A welded sheet box on the end of a rotary table's drive upright keeps coolant off the tilt motor, its belt and the brake valves. This part is the box's roof and outer end.

The datum is the point where the tilt axis leaves the upright's outer face. The upright runs 115 mm back from there, and its rear side is 87.5 mm behind the axis. The belt runs along that rear side and must be roofed too.

The box's other pieces:
- a floor, its top 122.3 mm below the axis, ending 153 mm outward
- a wall against the upright's outer face, and another that closes the belt space, its far face 114 mm back; both end 89.7 mm above the axis
- frames for the lids, whose inner faces are 116 mm in front of the axis and 144 mm behind it

The valves reach 140 mm outward. A small stay for the cables will be welded inside the outer end, on the tilt axis. Coolant falls on the roof all day. 300 a year.

Coolant lands on the roof, so I want no seam along its outer edge. Roof and end are therefore one piece of 2 mm DC01 steel, laser-cut and bent once with a 2 mm inside radius. It is powder coated after the box is welded.

The sheet is 260 mm wide and fills the space between the two lid frames. The roof is 267 mm long, from the outer end to the far face of the wall that closes the belt space, and rests on both walls. The end is 214 mm high and stands on the floor, flush with its edge. All these joints can be welded from outside.

The upright takes up most of the space behind its outer face. There the roof narrows to a tongue 56 mm wide and 114 mm long, which covers the belt and stays 0.5 mm off the casting. That gap must be filled with sealant when the box is mounted, or coolant runs through it onto the belt.

Inside, the end stands 151 mm outward, 11 mm beyond the valves.

The model, in FreeCAD:

```python
"""Motor box hood.

The brief's datum, where the tilt axis leaves the upright's outer face, is at (-397, 0, 241.3).
Outward is -X, the rear is +Y and up is +Z.
"""

import FreeCAD as App
import Part
from FreeCAD import Vector

HALF, INNER, LENGTH = 87.5, 282, 115                     # castings' half width; uprights' inner face and length
OUTER, JOINT_Z, TOP_Z = INNER + LENGTH, 117, 333
BOX_T = 2
FRAME_T = 4
BOX_END = -550
BOX_FRONT = -120
BOX_REAR = 148


def fold(line, thickness, width):
    """Sheet bent square with an inside radius of one thickness: its middle line on the rear plane, and its width."""
    start, corner, end = line
    u = (start - corner).normalize()
    v = (end - corner).normalize()
    diagonal = (u + v).normalize()
    centre = corner + (u + v) * (1.5 * thickness)
    r_in, r_out = thickness, 2 * thickness

    # Inside of the sheet from start to end, then back along the outside
    a = start + v * (thickness / 2)
    b = centre - v * r_in
    c = centre - u * r_in
    d = end + u * (thickness / 2)
    e = end - u * (thickness / 2)
    f = centre - u * r_out
    g = centre - v * r_out
    h = start - v * (thickness / 2)
    profile = Part.Wire([
        Part.LineSegment(a, b).toShape(),
        Part.Arc(b, centre - diagonal * r_in, c).toShape(),
        Part.LineSegment(c, d).toShape(),
        Part.LineSegment(d, e).toShape(),
        Part.LineSegment(e, f).toShape(),
        Part.Arc(f, centre - diagonal * r_out, g).toShape(),
        Part.LineSegment(g, h).toShape(),
        Part.LineSegment(h, a).toShape(),
    ])
    return Part.Face(profile).extrude(Vector(0, -width, 0))


BOX_WIDE = BOX_REAR - BOX_FRONT - 2 * FRAME_T
MID = BOX_T / 2
BOX_Y = BOX_REAR - FRAME_T
BOX_HOOD = fold([Vector(-INNER - 1, BOX_Y, TOP_Z - MID),
                 Vector(BOX_END + MID, BOX_Y, TOP_Z - MID),
                 Vector(BOX_END + MID, BOX_Y, JOINT_Z + BOX_T)], BOX_T, BOX_WIDE)

result = BOX_HOOD.cut(Part.makeBox(200, 400, 400, Vector(-OUTER, HALF + 0.5 - 400, 0)))
Part.show(result)
```
